A fitter's padlock must hold a switch handle at OFF. We need the fixed part that the padlock goes through, on the box's side wall (1.5 mm stainless 304), such that no tool removes it from outside.

Datum: the handle's shaft (out, up) and the wall's face. At OFF the handle's arm points 58 degrees below the outward direction; it swings up to 57 degrees above. The arm is 38 wide, and its outer face runs 36 mm off the wall. It has a slot 13 wide from radius 85 to 135. The grip starts at radius 165.

Shackles are 1/4 inch. If the contacts weld, the handle stops 21 degrees short of OFF, and there the padlock must not go in. Someone may pull the locked handle with 250 N at radius 201, which puts about 490 N on the shackle.

The handle's M6 screw, on the axis, is tightened with this part in place. Another M6 screw, in the wall 66 mm above the axis, with a head 10.5 across, must stay in a key's reach too. Washed daily; 3,000 a year.

Screws could be undone, so the guard has feet to be welded to the wall. Stainless 304 matches the wall; 3 mm sheet is lasered and folded.

Its outer face stands 43 mm off the wall, which leaves 4 mm between guard and arm. The legs stand above and below the arm's sweep, 44 wide. The plate is a C, open round the shaft, so a key reaches both screws. Its curved edge stays well inside the grip.

The padlock opening is a triangle with rounded corners, over the arm's slot at OFF. With a 1/4 inch shackle the handle can rock about 17 degrees before the corner stops it. At 21 degrees the holes no longer line up enough to let the shackle in.

The arm's designer is asked to end the slot at radius 108 instead of 135, and the padlock is safe only with that shorter slot. A slot to 135 runs past the guard's curved edge, by 17 mm at OFF and 21 mm at 21 degrees. At OFF a shackle can then go round the rim with both legs through the slot; only 6.35 - 4 = 2.4 mm of its bow holds the arm, and a hard push on the grip can free it. At 21 degrees one leg can pass through the slot outside the edge and the other through the opening beside the arm, which locks a switch with welded contacts. A slot to 116 cures both, but at ON it still leaves 11 mm outside the edge; a shackle put in there catches on the edge on the way down and keeps the handle from OFF.

The edge's centre lies 11.3 mm from the shaft, so the edge comes no nearer to the shaft than 116 - 11.3 = 104.7 mm. A slot to 108 thus runs at most 3.3 mm past it anywhere in the swing, too little for a 6.35 mm shackle. At OFF all 23 mm of this slot lie under the opening, and the shackle has to go round the arm's side.

A pull of 490 N, shared by two legs 40 high, bends them with 245 x 40 / (44 x 3² / 6) = 148 MPa, below yield. The thin wall under the welds and the narrow rim round the opening are to be tested.

CAD program (CadQuery, mm):

```python
"""Lock plate. Its outer face is z = 0, and its feet are welded to the wall, so no tool frees a padlocked handle.
From the handle's shaft, x runs out to the box's front and y up; z runs in to the wall's face at z = 43."""

import cadquery as cq

GUARD_T, GUARD_OUT, GUARD_R, GUARD_CENTRE, GUARD_LEG, GUARD_SPAN, GUARD_FOOT = 3, 43, 116, (-8, -8), 44, 224, 24


def outline(points, radius):
    return cq.Workplane("XY").polyline(points).close().extrude(GUARD_T).edges("|Z").fillet(radius)


t, y, half, leg = GUARD_T, GUARD_CENTRE[1], GUARD_SPAN / 2, GUARD_LEG / 2

plate = (
    cq.Workplane("XY")
    .center(*GUARD_CENTRE)
    .circle(GUARD_R)  # the arm's slot is to end at radius 108, so that no shackle passes outside this edge
    .extrude(t)
    .intersect(
        cq.Workplane("XY").center(GUARD_R - leg, y).rect(2 * GUARD_R, GUARD_SPAN - 3 * t).extrude(t)
    )
    .cut(cq.Workplane("XY").center(-20, y).rect(80, 160).extrude(t).edges("|Z").fillet(15))
    .cut(outline([(27, -62), (88, -66), (52, -104)], 7))  # padlock opening
)

# legs
inner, outer = y + half - t / 2, y + half + t / 2
end = y + half + GUARD_FOOT
strip = (
    cq.Workplane("YZ", origin=(-leg, 0, 0))
    .moveTo(y + half - 6, 0)
    .lineTo(outer - 2 * t, 0)
    .tangentArcPoint((2 * t, 2 * t))
    .lineTo(outer, GUARD_OUT - 2 * t)
    .tangentArcPoint((t, t))
    .lineTo(end, GUARD_OUT - t)
    .lineTo(end, GUARD_OUT)
    .lineTo(inner + 2 * t, GUARD_OUT)
    .tangentArcPoint((-2 * t, -2 * t))
    .lineTo(inner, 2 * t)
    .tangentArcPoint((-t, -t))
    .lineTo(y + half - 6, t)
    .close()
    .extrude(GUARD_LEG)
)

result = plate.union(strip).union(strip.mirror("XZ", (0, y, 0)))
```
